This piece joins a robot's forearm tube to the cast housing at its elbow. Measure from the housing's end face. The housing is 104 mm across, with a bore of 94 that is 11 deep, and twelve M4 screws pass radially through its wall 6 mm in, evenly spaced. The tube, 85 outside and 79 inside, begins 23 mm out from the face, and has a 4 mm pin hole 12 from its end. A rubber ring, 5.7 thick when free, seals the 5 mm gap next to the face. Cables run through the middle. The joint must carry 210 N m in bending, at which the elbow's brake slips in an emergency stop, and keep the axes at the forearm's two ends parallel. It is wiped down and splashed with coolant, and 150 are made a year.

Everything here is round, so the collar is turned from 6061-T6 tube, then tapped and reamed in a jig.

On the housing's side a 93.92 mm spigot enters the bore by 11. In bending the worst screw carries 2 × 210 / (12 × 0.047) = 745 N, so the wall there is 7 thick and gives each M4 a full 7 mm of thread. A lip 100 across presses the rubber ring against the housing.

From that lip a cone runs down to the tube's 85, so there is no ledge to hold coolant. Beyond it a plug, 78.8 across and 25 long, is bonded into the tube with 0.1 all round for glue. Its 3 mm wall matches the tube's.

A reamed 4 mm hole, midway between two screws, is made in the same jig as the threads. Its pin sets the screws' angle to the tube while the glue cures. The bore never falls below 72.8, ample for the cables.

The part in CadQuery (millimetres):

```python
"""Forearm collar."""

import cadquery as cq

LEAD_IN = 0.5  # chamfer on bores, spigots and shaft ends
SPIGOT_PLAY = 0.08
SPIGOT_LENGTH = 11
TUBE_RING = 5
PLUG_LENGTH = 25
TUBE_WALL = 3
TUBE_PIN, TUBE_PIN_IN = 4, 12  # a pin at each end of a tube clocks its collar while the glue sets

# The forearm's stub
STUB_DIAMETER = 104
STUB_WALL = 5
STUB_BAND = 12
SCREW, SCREW_COUNT = 4, 12

FOREARM_TUBE = 85
FLARE = 18
SPIGOT_WALL = 7
LIP_CHAMFER = 0.4

r = (STUB_DIAMETER - 2 * STUB_WALL - SPIGOT_PLAY) / 2
plug = (FOREARM_TUBE - 2 * TUBE_WALL) / 2 - 0.1
lip = (STUB_DIAMETER - 4) / 2
seat = -TUBE_RING - FLARE
end = seat - PLUG_LENGTH
bore = plug - 3
spigot_bore = r - SPIGOT_WALL

profile = [
    (bore, end + LEAD_IN),
    (bore + LEAD_IN, end),
    (plug - LEAD_IN, end),
    (plug, end + LEAD_IN),
    (plug, seat),
    (FOREARM_TUBE / 2, seat),
    (lip, -TUBE_RING - 1),
    (lip, -TUBE_RING - LIP_CHAMFER),
    (lip - LIP_CHAMFER, -TUBE_RING),
    (r, -TUBE_RING),
    (r, SPIGOT_LENGTH - LEAD_IN),
    (r - LEAD_IN, SPIGOT_LENGTH),
    (spigot_bore + LEAD_IN, SPIGOT_LENGTH),
    (spigot_bore, SPIGOT_LENGTH - LEAD_IN),
    (spigot_bore, 0),
    (bore, seat),
]
collar = cq.Workplane("XZ").polyline(profile).close().revolve(360, (0, 0, 0), (0, 1, 0))

# The screws' holes straddle the x axis
screw_hole = cq.Workplane("YZ", origin=(0, 0, STUB_BAND / 2)).circle(SCREW / 2).extrude(r + 1)
for k in range(SCREW_COUNT):
    collar = collar.cut(screw_hole.rotate((0, 0, 0), (0, 0, 1), (k + 0.5) * 360 / SCREW_COUNT))

# The pin's hole is drilled in the same jig as the screws' holes, and so sets them to the tube
pin_hole = (
    cq.Workplane("XZ", origin=(0, 0, seat - TUBE_PIN_IN))
    .circle(TUBE_PIN / 2)
    .extrude(-FOREARM_TUBE / 2)
)

result = collar.cut(pin_hole)
```
